Two of these seal each piston of a pneumatic clamp, so 2,400 are needed a year.
- The bore is a slot of 20 × 44.5 mm with round ends, polished and hard anodised.
- The piston's groove follows the same outline. It is 3.8 mm wide, and its floor lies 2.6 mm inside the bore wall.
- Each seal holds air from one side only, at up to 0.8 MPa; the two face apart.
- The piston moves 12 mm at 150 mm/s, greased, for two million cycles, at up to 60 °C.
- Friction counts, because the clamp can spare only 65 N in all.
- It is stretched over the piston's end when fitted.

No catalogue ring follows this oval, so it gets its own mould. NBR stands grease and 60 °C, and stretches over the piston.

I choose a U-shaped lip rather than a solid ring. Air spreads the lips as the pressure rises, so they need only a light squeeze at rest: 0.25 mm at the bore and the same at the groove's floor. That saves friction. The heel is 0.1 mm clear on both sides and doesn't rub: the flanks run straight over the web's 1.4 mm, and slope out to the sealing edges only from there. If they sloped from the very back, they would meet the bore and the groove's floor after 0.74 mm, and be squeezed by 0.09 mm a side at the web's front end.

The seal is 3.2 mm long in the 3.8 mm groove, which lets air in between the lips. A web of 1.4 mm joins them.

The sealing edges lie 0.6 mm behind the lips' ends. The mould parts in the plane of those ends, so its flash stays off the edges that seal. The small undercut this makes strips out of the cavity, as the rubber gives.

CAD program (OpenSCAD, mm):

```openscad
// Piston seal.

$fn = 96;

BORE_T = 20;
BORE_W = 44.5;
SEAL_GROOVE_DEPTH = 2.6;
SEAL_L = 3.2;
LIP_SQUEEZE = 0.25;
HEEL_PLAY = 0.1;
LIP_W = 0.9;
SEAL_WEB = 1.4;
LIP_BACK = 0.6;  // the sealing edges lie this far behind the lips' ends, where the mould parts

// Corners of the hollow between a seal's lips.
function lip_hollow(height) = [
    [SEAL_L, LIP_W - height - LIP_SQUEEZE],
    [SEAL_WEB, -height / 2 - 0.3],
    [SEAL_WEB, 0.3 - height / 2],
    [SEAL_L, LIP_SQUEEZE - LIP_W]
];

// A U-shaped lip seal for a groove of this height, its heel at x = 0 and its lips toward +x.
// Its flanks run clear over the web.
function lip_section(height) = concat(
    [
        [0, HEEL_PLAY - height],
        [SEAL_WEB, HEEL_PLAY - height],
        [SEAL_L - LIP_BACK, -height - LIP_SQUEEZE],
        [SEAL_L, HEEL_PLAY - height]
    ],
    lip_hollow(height),
    [
        [SEAL_L, -HEEL_PLAY],
        [SEAL_L - LIP_BACK, LIP_SQUEEZE],
        [SEAL_WEB, -HEEL_PLAY],
        [0, -HEEL_PLAY]
    ]
);

// The section stood upright at the bore's wall, x being the distance from the axis.
module section() {
    polygon([for (p = lip_section(SEAL_GROOVE_DEPTH)) [BORE_T / 2 + p[1], p[0]]]);
}

// The section carried round the bore's outline, heel down and long way along y.
module ring() {
    straight = BORE_W - BORE_T;
    for (a = [0, 180])
        rotate(a) {
            translate([0, straight / 2, 0])
                rotate_extrude(angle = 180)
                    section();
            rotate([90, 0, 0])
                linear_extrude(height = straight, center = true)
                    section();
        }
}

rotate([90, 0, 90])
    ring();
```
